A camera tube hangs between two side plates, and this is the right one. It links the tube to the lift arms and to the carrying latch. Positions: x from the tube's axis, y rearward, z up.
- The tube's side is at x = 34.9. The arms' bushes run against this part at x = 45.
- Arm pivots at y = 145.5, z = 23.6 and y = 305.5, z = 55.6: 10 mm sleeves, held by M5 screws. About 150 N each, applied outside x = 45.
- Two saddles over the tube end against its inner face, with M4 threads at y = 165 and 289, z = 27 and 39.
- The latch's pin, 12.02 mm, at y = 238, z = 42. It carries 500 N, 21.9 mm outside the face, and twice that in a snatch. It must never work loose.
- The latch's handle bar rests on this part at z = 50.5, y = 150 to 170.
- Sewage.

The latch pin decides the thickness. Its load has a long lever, so the hole has to be deep: plate of 9.53 mm nearly fills the space between tube and arms. Pressed through a reamed 12 mm hole, the pin bears over 8.4 mm. The peak pressure, 6M/dL² + 4F/dL, is 97 MPa hanging and 195 in a snatch, just under the 205 MPa yield of 304. The hole keeps 4 mm of metal to the nearest window and 5.2 to the top edge.

The arm sleeves sit 3 mm deep in 10 mm seats, so the plate takes their side load and the M5 screws only pull. Countersinks for the saddles' M4 screws keep the outer face clear for the arms.

The outline is cut from plate, so its slopes and two windows cost little; the windows save about 0.12 kg. Drilling, reaming and tapping follow.

The part in FreeCAD (millimetres):

```python
"""Right cheek."""

import FreeCAD as App
import Part
from FreeCAD import Vector

CLEARANCE = {2: 2.4, 2.5: 2.9, 3: 3.4, 4: 4.5, 5: 5.5, 6: 6.6, 8: 9}
SUNK_HEAD = 2.24
LEAD_IN = 0.4
FRONT_PIVOT = (165, 60.5)
REAR_PIVOT = (325, 92.5)
ARM_X = 46
TOP_PIVOT = (145.5, 23.6)
REAR_TOP_PIVOT = tuple(t + r - f for t, r, f in zip(TOP_PIVOT, REAR_PIVOT, FRONT_PIVOT))
CHEEK_X, CHEEK_T, CHEEK_TOP = ARM_X - 1, 9.53, 50.5
PIVOT_D = 10
PIVOT_SUNK = 3
SADDLE_Y = (165, 289)
SADDLE_SCREWS = (27, 39)
LATCH_PIVOT = (238, 42)
LATCH_SHANK_D = 12
INWARD = Vector(-1, 0, 0)


def hole(d, depth, place):
    return Part.makeCylinder(d / 2, depth, Vector(CHEEK_X, *place), INWARD)


def seat(d, depth, place):
    """A bored or reamed hole with its lead-in."""
    lead_in = Part.makeCone(d / 2 + LEAD_IN, d / 2, LEAD_IN, Vector(CHEEK_X, *place), INWARD)
    return hole(d, depth, place).fuse(lead_in)


def countersunk(d, grip, place):
    head, shank = SUNK_HEAD * d, CLEARANCE[d]
    sink = Part.makeCone(head / 2, shank / 2, (head - shank) / 2, Vector(CHEEK_X, *place), INWARD)
    return hole(shank, grip, place).fuse(sink)


def prism(points, start, end):
    """Extrudes a polygon of (y, z) points along X, from start to end."""
    corners = [Vector(start, y, z) for y, z in points]
    face = Part.Face(Part.makePolygon(corners + corners[:1]))
    return face.extrude(Vector(end - start, 0, 0))


SADDLE_HOLES = [(y, z) for y in SADDLE_Y for z in SADDLE_SCREWS]
SADDLE_X = CHEEK_X - CHEEK_T

outline = [(134, 10), (298, 10), (320, 45), (320, 68), (292, 68), (232, 52), (178, 44), (172, CHEEK_TOP), (134, CHEEK_TOP)]
windows = [
    [(178, 20), (228, 20), (228, 39), (178, 33)],
    [(248, 20), (276, 20), (276, 53), (248, 46)],
]

cheek = prism(outline, SADDLE_X, CHEEK_X)
for window in windows:
    cheek = cheek.cut(prism(window, SADDLE_X, CHEEK_X))
cheek = cheek.makeFillet(5, [e for e in cheek.Edges if e.BoundBox.XLength > CHEEK_T / 2])

tools = [hole(5, CHEEK_T, p) for p in (TOP_PIVOT, REAR_TOP_PIVOT)]
tools += [seat(PIVOT_D, PIVOT_SUNK, p) for p in (TOP_PIVOT, REAR_TOP_PIVOT)]
tools.append(seat(LATCH_SHANK_D, CHEEK_T, LATCH_PIVOT))
tools += [countersunk(4, CHEEK_T, p) for p in SADDLE_HOLES]
for tool in tools:
    cheek = cheek.cut(tool)

result = cheek.removeSplitter()
Part.show(result)
```
